The rear end of a lying ball screw needs a support on a robot's base plate. The screw's other end is fixed axially, so this end must be free to move lengthwise.

- Bearing: 6203, 40 mm outside, 12 mm wide, fixed on the shaft.
- Shaft axis 61 mm above the milled seat on the base.
- M5 threads in the base 38 mm to either side of the axis, under the bearing's middle; the base is 5 mm thick there.
- Behind the bearing's middle, a steel wall at 12 mm; ahead of it, a nut moving along the screw comes to 40 mm.
- Load: part of the screw's weight and small alignment forces. The screw's other end takes any thrust.
- Indoors, 120 rpm.

Quantity: 600 a year.

With hardly any load, position matters more than strength: the bore must sit 61 mm above the foot. A block milled from 6061 plate, with its bearing seat bored, gives that without a weld to distort it.

It is 20 mm thick, so the 12 mm bearing has 4 mm of bore on each side to slide in, and 2 mm stays free to the wall behind. The bore is 40.02 mm, loose enough for the ring to float, and chamfered at both mouths.

The upright keeps at least 7 mm of wall round the bearing. Its feet are 20 mm high and reach 48 mm out, so 25 mm screws pass through and use the base's full 5 mm of thread.

CAD program (FreeCAD, mm):

```python
"""Screw pedestal."""

import FreeCAD as App
import Part
from FreeCAD import Vector

LEFT = Vector(0, 1, 0)
UP = Vector(0, 0, 1)
SIDES = (-1, 1)
CLEAR = {3: 3.4, 4: 4.5, 5: 5.5, 6: 6.6, 8: 9.0, 10: 11.0}  # clearance holes of metric threads
LEAD_IN = 0.5  # chamfer at the mouth of a seat
PLATE = 6
BASE_Z = 29
FLOOR = BASE_Z + PLATE
DATUM_Z = FLOOR - 1  # the pedestal's seat over the floor, milled 1 mm into the base once the frame is welded and stress-relieved
SCREW_Z = 95
JOURNAL = (17, 40, 12)
PEDESTAL_T = 20
PEDESTAL_FOOT = 20
PEDESTAL_BOLT = 38


def outline(corners):
    """A face with square corners through (x, y) or (x, y, corner radius)."""
    points = [Vector(c[0], c[1], 0) for c in corners]
    arcs = []
    spans = []
    for i, p in enumerate(points):
        r = corners[i][2] if len(corners[i]) > 2 else 0
        back = (points[i - 1] - p).normalize()
        ahead = (points[(i + 1) % len(points)] - p).normalize()
        start, end = p + back * r, p + ahead * r
        arc = None
        if r:
            inward = back + ahead
            centre = p + inward * r
            middle = centre - inward.normalize() * r
            arc = Part.Arc(start, middle, end).toShape()
        arcs.append(arc)
        spans.append((start, end))
    edges = []
    for i, arc in enumerate(arcs):
        edges.append(Part.LineSegment(spans[i - 1][1], spans[i][0]).toShape())
        if arc:
            edges.append(arc)
    return Part.Face(Part.Wire(edges))


def mirrored(half):
    """The corners of one half, followed by their image across x = 0."""
    return [*half, *[(-c[0], *c[1:]) for c in reversed(half)]]


def make_screw_pedestal():
    """The screw's rear bearing floats in it.

    Drawn with x across the robot, y up from the floor and z forward along the screw; the foot stands on the seat at y = 34."""
    foot = DATUM_Z + PEDESTAL_FOOT
    profile = outline(mirrored([(48, DATUM_Z), (48, foot, 1), (27, foot, 4.5), (27, SCREW_Z + 27, 20)]))
    body = profile.extrude(Vector(0, 0, PEDESTAL_T))

    seat_r = (JOURNAL[1] + 0.02) / 2
    cuts = [Part.makeCylinder(seat_r, PEDESTAL_T, Vector(0, SCREW_Z, 0), UP)]
    for s in SIDES:
        cuts.append(Part.makeCylinder(CLEAR[5] / 2, PEDESTAL_FOOT, Vector(s * PEDESTAL_BOLT, DATUM_Z, PEDESTAL_T / 2), LEFT))
    cuts.append(Part.makeCone(seat_r, seat_r + LEAD_IN, LEAD_IN, Vector(0, SCREW_Z, PEDESTAL_T - LEAD_IN), UP))
    cuts.append(Part.makeCone(seat_r + LEAD_IN, seat_r, LEAD_IN, Vector(0, SCREW_Z, 0), UP))
    for tool in cuts:
        body = body.cut(tool)
    return body.removeSplitter()


result = make_screw_pedestal()
Part.show(result)
```
